The open rear end of a tubular wrench handle needs closing, for good, against knocks and the user's palm. The tube is 32 mm outside. Its end has a 25.5 mm bore, 14 mm deep, with a 0.5 mm chamfer at the mouth; behind that the bore is 25 mm.

A 23.8 mm shank slides 375 mm in and out of the tube like a piston, and stops 20 mm short of the bore's inner end when closed. The handle must not feel pumped up or sucked back as its length changes. The tool is dropped, rained on and thrown into vans, and the cap must match a bright plated tube. Make 6,000 a year.

Each full stroke moves 445 mm² × 375 mm, about 167 cm³ of air, so a sealed cap would fight the user. A 2.5 mm hole through the centre lets it pass. It also lets in some water, which I accept.

The cap is a plain turned plug. Its 25.56 mm shank is 0.06 mm larger than the bore and presses in 13 mm deep, so it needs no thread, screw or glue. A tapered lead starts it straight.

The head is 32 mm across, flush with the tube, and 3 mm thick. A 1.8 mm chamfer takes the edge off for the palm and for knocks.

All of it is turning and one drilled hole, so free-cutting steel 11SMnPb30 suits it; nothing here needs hardening. It is chromed to match the tube.

The model, in OpenSCAD:

```openscad
// End cap.

$fn = 96;

TUBE_D = 32;
CAP_T = 3;
PLUG_D = 25.56;
PLUG_L = 13;
VENT_D = 2.5;  // lets air in and out as the handle slides

eps = 0.01;

module cap_profile() {
    r = TUBE_D / 2;
    plug = PLUG_D / 2;
    polygon([
        [0, -PLUG_L],
        [plug - 0.5, -PLUG_L],
        [plug, 1.5 - PLUG_L],
        [plug, 0],
        [r - 0.3, 0],
        [r, 0.3],
        [r, CAP_T - 1.8],
        [r - 1.8, CAP_T],
        [0, CAP_T],
    ]);
}

module cap() {
    difference() {
        rotate_extrude() cap_profile();
        translate([0, 0, -PLUG_L - eps])
            cylinder(d = VENT_D, h = PLUG_L + CAP_T + 2 * eps);
    }
}

cap();
```
